- Holds down the lower end of a circuit breaker's opening spring, from the frame's base.
- Base: an upright steel angle with a 13.5 hole for an M12 bolt. A washer 2.5 thick lies in front of it. Datum: that hole's centre, on the washer's front face.
- Spring: it hangs on an upright M12 eye bolt, whose axis is 19 behind the datum. The bolt is adjusted and locked by two nuts, 18 across flats, above and below a seat whose top is 165 above the datum. Its eye is 47 above the seat.
- Pull: 400 to 780 N upward, leaning to the front, by 1.4° at full pull.
- The angle's top edge is 22.8 above the datum. A cover stands 42 behind it, and the floor is 28 below.
- Indoors, down to -5 °C, for 10,000 operations.
- 1,000 a year.

Base bolt and spring bolt stand at right angles, 165 apart in height, so one folded strip joins them. It is S235, 40 wide and 6.35 thick, laser-cut and bent once. The holes are drilled after folding, so that the bend doesn't shift them.

The spring pulls beside the strip and bends it. The weakest place is the lower hole, where 26.5 of width is left and the line of pull runs 27.4 from the plate's middle. That makes 780 × 27.4/(26.5 × 6.35²/6) = 120 MPa, about half of the yield point.

The short leg lies on top and points to the rear. Its bend has an inner radius of 9, so the lower nut, with its flat 10 from the upright leg, just sits on flat metal. Both holes are 13.5, with 15 from centre to the strip's end. The leg ends 8 short of the cover.

The model, in FreeCAD:

```python
"""Anchor strap. Ties the opening spring's tension bolt to the base.

The origin is the lower hole's centre on the strap's front face, 6.35 in front of the datum; x points up, z to the rear.
"""

import math

import FreeCAD as App
import Part
from FreeCAD import Vector

THICK = 6.35
CLEAR = {3: 3.4, 4: 4.5, 5: 5.5, 6: 6.6, 8: 9, 10: 11, 12: 13.5, 16: 17.5, 20: 22}
STRAP_W = 40
STRAP_L = 165
STRAP_REACH = 19
STRAP_EDGE = 15
STRAP_BEND = 9


def angle_section(u, v, wall, bend):
    """An angle with its heel at the origin and legs to u along x and v along z, folded at inner radius bend."""
    su, sv = u / abs(u), v / abs(v)
    tu, tv = wall * su, wall * sv
    cu, cv = (bend + wall) * su, (bend + wall) * sv

    def fold(radius):
        """The middle of the fold's arc at that radius."""
        d = radius * math.sqrt(0.5)
        return Vector(cu - d * su, 0, cv - d * sv)

    foot = Part.makePolygon([Vector(cu, 0, 0), Vector(u, 0, 0), Vector(u, 0, tv), Vector(cu, 0, tv)])
    throat = Part.Arc(Vector(cu, 0, tv), fold(bend), Vector(tu, 0, cv)).toShape()
    upright = Part.makePolygon([Vector(tu, 0, cv), Vector(tu, 0, v), Vector(0, 0, v), Vector(0, 0, cv)])
    heel = Part.Arc(Vector(0, 0, cv), fold(bend + wall), Vector(cu, 0, 0)).toShape()
    return Part.Face(Part.Wire(foot.Edges + [throat] + upright.Edges + [heel]))


section = angle_section(-STRAP_L - STRAP_EDGE, THICK + STRAP_REACH + STRAP_EDGE, THICK, STRAP_BEND)
strap = section.translated(Vector(STRAP_L, -STRAP_W / 2, 0)).extrude(Vector(0, STRAP_W, 0))

base_hole = Part.makeCylinder(CLEAR[12] / 2, THICK + 2, Vector(0, 0, -1))
bolt_hole = Part.makeCylinder(
    CLEAR[12] / 2, THICK + 2, Vector(STRAP_L - THICK - 1, 0, THICK + STRAP_REACH), Vector(1, 0, 0)
)

result = strap.cut(base_hole).cut(bolt_hole)
Part.show(result)
```
